- Use: hold a line lamp beside and behind a truck's mast top, where it marks the floor.
- Datum: x from the cross bar's rear face, y from the truck's centreline, z from the bar's bolt line.
- Cross bar: 70 mm high, from z = -30 to 40, ending at y = 250. Two M8 threads at y = 150 and 190 take M8 x 20 bolts.
- Lamp: 0.9 kg, 160 mm long in x, with its centre of mass about 40 mm outside its seat. Its M8 x 16 stud is at x = 120 and points inward; its seat lies at y = 320 and faces outward.
- A nut must be reachable from inside.
- Shock: 5 g.
- 240 a year.

The bar's face and the lamp's seat are at right angles, 120 mm apart in one direction and 130 mm or more in the other. One bent strip joins them, so I laser-cut and fold it from 6 mm S235.

The strip leaves the bar at y = 225 and turns in two bends of about 40° and 50°. The slanting part between them is shorter than a square corner, and the outer end is flat for 78 mm behind the lamp.

It is 56 mm high, so it stays within the bar's face. Two 9 mm holes take the bolts and stop it from turning. A third takes the stud, which leaves 10 mm of thread for the nut.

At 5 g the lamp pushes with 45 N. Over the 170 mm to the outer bolt, this bends the 47 x 6 mm that its hole leaves with 27 MPa.

The model, in CadQuery:

```python
"""Lamp arm. Here x is 0 in the middle of the cross bar, whose rear face, the brief's datum, is at x = 30."""

import math

import cadquery as cq

CLEAR = {3: 3.4, 4: 4.5, 5: 5.5, 6: 6.6, 8: 9, 10: 11, 12: 13.5, 16: 17.5, 20: 22}  # ISO 273 medium
TOP_BAR_X = (-30, 30)
LAMP_ARM_T, LAMP_ARM_Y, LAMP_X, LAMP_ARM_BOLTS = 6, 320, 150, (150, 190)
BEND_R = 8  # inside radius

path = [(LAMP_X + 40, LAMP_ARM_Y), (105, LAMP_ARM_Y), (TOP_BAR_X[1], 230), (TOP_BAR_X[1], 130)]

# The inner face of the sheet, with its corners on the mitre lines of the bends
slope = math.atan2(path[1][1] - path[2][1], path[1][0] - path[2][0])
inner = [
    (path[0][0], path[0][1] - LAMP_ARM_T),
    (path[1][0] + LAMP_ARM_T * math.tan(slope / 2), path[1][1] - LAMP_ARM_T),
    (path[2][0] + LAMP_ARM_T, path[2][1] - LAMP_ARM_T * math.tan((math.pi / 2 - slope) / 2)),
    (path[3][0] + LAMP_ARM_T, path[3][1]),
]

arm = cq.Workplane("XY").polyline(path + inner[::-1]).close().extrude(28, both=True)
for corners, radius in ((path[1:3], BEND_R + LAMP_ARM_T), (inner[1:3], BEND_R)):
    for x, y in corners:
        arm = arm.edges("|Z").edges(cq.selectors.NearestToPointSelector((x, y, 0))).fillet(radius)

# Bolt holes to the cross bar
arm = (
    arm.copyWorkplane(cq.Workplane("YZ", origin=(TOP_BAR_X[1], 0, 0)))
    .pushPoints([(y, 0) for y in LAMP_ARM_BOLTS])
    .circle(CLEAR[8] / 2)
    .cutBlind(LAMP_ARM_T)
)

# Lamp hole
arm = (
    arm.copyWorkplane(cq.Workplane("XZ", origin=(LAMP_X, LAMP_ARM_Y, 0)))
    .circle(CLEAR[8] / 2)
    .cutBlind(LAMP_ARM_T)
)

result = arm
```
